Chaff and grit should be thrown off before they reach a bearing's rubber seal. This guard turns with the inner ring and covers the seal. Distances are from the ball centre plane, outward.

- Inner ring: ground to 52.3 mm, h6 (52.281 to 52.300). The guard must turn with it and not work loose.
- Outer ring, standing still: 70.8 mm mouth, end face at 10.5 mm.
- Seal in that mouth: its highest point is at 9.3 mm.
- Screw holes in the inner ring start at 17.8 mm.
- Speed to 1,500 rpm; dust and some rain.
- Quantity: 200,000 a year, at very low cost.

A stamped ring of 0.5 mm DC01 does this in one piece: a flat disc with a collar drawn up from its bore, blackened afterwards.

The disc is 70 mm across and lies in the outer ring's mouth, from 10 to 10.5 mm. That leaves a 0.4 mm gap all round, flush with the end face, so there is no step for dirt to lodge in. It clears the seal by 0.7 mm nominally; the tight collar dishes the disc slightly inward, and I estimate that 0.45 mm or more is left.

The collar grips the inner ring, with no other fixing. It stands outward to 12.5 mm, well short of the screw holes. Drawing alone would not hold the fit, so a second stroke sizes the bore to 52.2 mm, +0.05/-0.03. Against the h6 ring that is 0.03 to 0.13 mm tight. Four small embossed ribs rise from the disc toward the collar.

CAD program (build123d, mm):

```python
"""Flinger; z = 0 is the disc's inner face, 10 mm out from the ball centre plane, and z points outward."""

from build123d import *

SPHERE_D, OUTER_W = 80, 21  # UC208
INNER_D = 52.3
FLINGER_D, FLINGER_H = 70, 2.5
FLINGER_T, FLINGER_BEND = 0.5, 0.5
FLINGER_GRIP = 0.1
GUSSETS = 4
GUSSET_R = 1
GUSSET_TIP = 31
GUSSET_SLOPE = 12


def flinger_form(lift, diameter, height):
    """All that lies under a face of the flinger: its underside at lift 0, its top at lift FLINGER_T."""
    collar = (INNER_D - FLINGER_GRIP) / 2 + lift
    with BuildPart() as form:
        with BuildSketch(Plane.XZ) as section:
            Polygon((0, -OUTER_W), (diameter / 2, -OUTER_W), (diameter / 2, lift), (collar, lift), (collar, height), (0, height), align=None)
            fillet(section.vertices().sort_by_distance((collar, lift))[0], FLINGER_BEND + FLINGER_T - lift)
        revolve(axis=Axis.Z)
        for spoke in PolarLocations(GUSSET_TIP, GUSSETS):  # embossed ribs that rise toward the collar
            with BuildSketch(spoke * Rot(0, GUSSET_SLOPE - 90, 0) * Pos(FLINGER_T - GUSSET_R, 0, -GUSSET_R)):
                Circle(GUSSET_R - FLINGER_T + lift)
            extrude(amount=GUSSET_TIP - INNER_D / 2 + 2 * GUSSET_R)
    return form.part


top, underside = flinger_form(FLINGER_T, FLINGER_D, FLINGER_H), flinger_form(0, SPHERE_D, FLINGER_H)
with BuildPart() as flinger:
    add(top)
    add(underside, mode=Mode.SUBTRACT)

result = flinger.part
```
